Four thin motor leads pass through the centre of a robot's forearm joint and twist as it turns 170 degrees each way. Design the bracket that anchors their front end, so that the twist doesn't reach the motors' plugs.

Take the hub's front face as zero, forward positive, and heights from the joint's axis. The leads leave a 16 mm bore on the axis, edged by a rubber grommet 22 mm across that stands 1.5 mm proud. The hub offers two M4 threads, 10 mm either side of centre at height 34. A cushioned loop clip, 12 mm wide, should hold the 12 mm bundle 36 mm ahead of the face. Its single M5 screw stands 13.5 mm beside the bundle, and the clip holds the bundle's middle 8.3 mm from its mounting face.

The forearm slides over afterwards, with a bore of 92 mm there. Loads are only the leads' pull and twist. 300 a year.

The loads are small, so a folded strip of 3 mm S235 does the job: laser-cut, bent once and zinc-plated. It is 40 mm wide. The upright leg takes two M4 screws into the hub, and the shelf reaches 48 mm forward.

The shelf's underside is 12.5 mm above the axis. That clears the 22 mm grommet by 1.5 mm and puts the bundle's middle at 12.5 - 8.3 = 4.2 mm, close to the axis, so the leads twist more than they swing.

The clip's M5 thread is tapped straight into the shelf. Three millimetres gives nearly four pitches, enough for a lead clip, and no loose nut can drop into the joint.

The upright leg ends at height 40. With square corners it would pass the forearm's bore with 1.3 mm to spare; rounding them to 8 mm raises that to 3.8 mm.

The model, in CadQuery:

```python
"""J4 lead angle, on the forearm joint. x runs forward, with the hub's front face at x = 216, not 0; z is the height above the joint's axis."""

import cadquery as cq

LEAD_ANGLE_W, LEAD_ANGLE_T, LEAD_ANGLE_R, LEAD_ANGLE_CORNER = 40, 3, 3, 8  # the angle on the hub that carries the front clip
LEAD_ANGLE_Z, LEAD_ANGLE_TOP, LEAD_ANGLE_END, LEAD_ANGLE_SCREWS = 12.5, 40, 264, [(-10, 34), (10, 34)]
HUB_CLIP_X, HUB_CLIP_D = 252, 12
HUB_X1 = 216
CLEAR = {3: 3.4, 4: 4.5, 5: 5.5, 6: 6.6, 8: 9, 10: 11, 12: 13.5}


def clip_screw(d):
    """Where its screw stands beside the bundle."""
    return (HUB_CLIP_X, -(10.5 + d / 4))


inside_x, inside_z = HUB_X1 + LEAD_ANGLE_T, LEAD_ANGLE_Z + LEAD_ANGLE_T
bend_x, bend_z = inside_x + LEAD_ANGLE_R, inside_z + LEAD_ANGLE_R
angle = (
    cq.Workplane("XZ")
    .moveTo(HUB_X1, LEAD_ANGLE_TOP)
    .lineTo(HUB_X1, bend_z)
    .tangentArcPoint((bend_x, LEAD_ANGLE_Z), relative=False)
    .lineTo(LEAD_ANGLE_END, LEAD_ANGLE_Z)
    .lineTo(LEAD_ANGLE_END, inside_z)
    .lineTo(bend_x, inside_z)
    .tangentArcPoint((inside_x, bend_z), relative=False)
    .lineTo(inside_x, LEAD_ANGLE_TOP)
    .close()
    .extrude(LEAD_ANGLE_W / 2, both=True)
    .edges("(|X and >Z) or (|Z and >X)")
    .fillet(LEAD_ANGLE_CORNER)
)

screws = (
    cq.Workplane("YZ", origin=(HUB_X1, 0, 0))
    .pushPoints(LEAD_ANGLE_SCREWS)
    .circle(CLEAR[4] / 2)
    .extrude(LEAD_ANGLE_T)
)
clip_tap = (
    cq.Workplane("XY", origin=(0, 0, LEAD_ANGLE_Z))
    .pushPoints([clip_screw(HUB_CLIP_D)])
    .circle(5 / 2)
    .extrude(LEAD_ANGLE_T)
)

result = angle.cut(screws).cut(clip_tap)
```
